Twelve of these in each motor, 480,000 a year, keep a 200 V class winding off the stator's iron. Each lies in a slot 64 mm long. Measured from the motor's axis, the slot is 7.75 mm wide at 29.9 mm and 12.46 mm wide at its floor, 38.7 mm out, with 0.5 mm corners. It opens to the bore through a 3 mm mouth between two tooth tips.

Plastic stops stand 2.6 mm past the iron at both ends. The winding may reach 155 °C. Wire must stay 2.5 mm from bare iron along any surface at the slot's ends, and a flat closing strip is later pushed in behind the tooth tips, so nothing may snag it.

Space taken here is lost to copper, so the liner is only 0.25 mm thick. Polyester film cuts cheaply on a steel-rule die and holds a hot fold; aramid paper facing is there for the 155 °C, which film alone would not stand for long.

The length is 69 mm, which leaves 2.5 mm past the iron at each end. With the film's own edge that makes 2.75 mm from wire to iron, and the stops, 0.1 mm away, keep the liner from creeping to one side.

Four folds follow the slot with 0.02 mm to spare. Their outside radius of 0.55 mm clears the iron's 0.5 mm corners. The two lips turn in behind the tooth tips and end level with the mouth, so they cover the tips' backs and give the closing strip a smooth face to slide on.

CAD program (OpenSCAD, mm):

```openscad
// Slot liner. Its lips turn in behind the teeth's tips, under the wedge.

$fn = 96;

STACK_FRONT_Z = 12;
STACK_REAR_Z = 82;
SHEET = 0.5;
END_SHEETS = 6;
IRON_FRONT_Z = STACK_FRONT_Z + END_SHEETS * SHEET;
IRON_REAR_Z = STACK_REAR_Z - END_SHEETS * SHEET;
IRON_L = IRON_REAR_Z - IRON_FRONT_Z;
SLOTS = 12;
TOOTH_W = 8;
SLOT_MOUTH = 3;
TIP_ROOT = 29.9;  // from the axis
SLOT_FLOOR = 38.7;
SLOT_PITCH = 360 / SLOTS;
// over the cuff, or between lip and wedge, wire is 2.7 or more from iron
LINER_T = 0.25;
LINER_GAP = 0.02;
LINER_BEND_R = 0.3;
LINER_CUFF = 2.5;
LINER_L = IRON_L + 2 * LINER_CUFF;
eps = 0.01;

// A point of the XY plane, turned about Z.
function turned_by(point, angle) = [
    point[0] * cos(angle) - point[1] * sin(angle),
    point[0] * sin(angle) + point[1] * cos(angle)
];

// How far a drafted wall leans over its height.
function lean(height, angle) = height * tan(angle);

// Root of the tooth tip, and floor, on one side of the slot that lies along X.
root = turned_by([TIP_ROOT, -TOOTH_W / 2], SLOT_PITCH / 2);
floor_corner = [SLOT_FLOOR, root[1] + lean(SLOT_FLOOR - root[0], SLOT_PITCH / 2)];

// The slot behind the teeth's tips.
module slot() {
    polygon([
        root,
        floor_corner,
        [floor_corner[0], -floor_corner[1]],
        [root[0], -root[1]]
    ]);
}

// The slot's outline, so far in from the iron, with rounded folds.
module folded(inset, radius) {
    offset(r = radius) offset(delta = -inset - radius) slot();
}

module liner() {
    linear_extrude(LINER_L)
        difference() {
            folded(LINER_GAP, LINER_BEND_R + LINER_T);
            folded(LINER_GAP + LINER_T, LINER_BEND_R);
            // between the lips' edges, at the slot's mouth
            translate([root[0] + LINER_GAP - eps, -SLOT_MOUTH / 2])
                square([LINER_T + 2 * eps, SLOT_MOUTH]);
        }
}

liner();
```
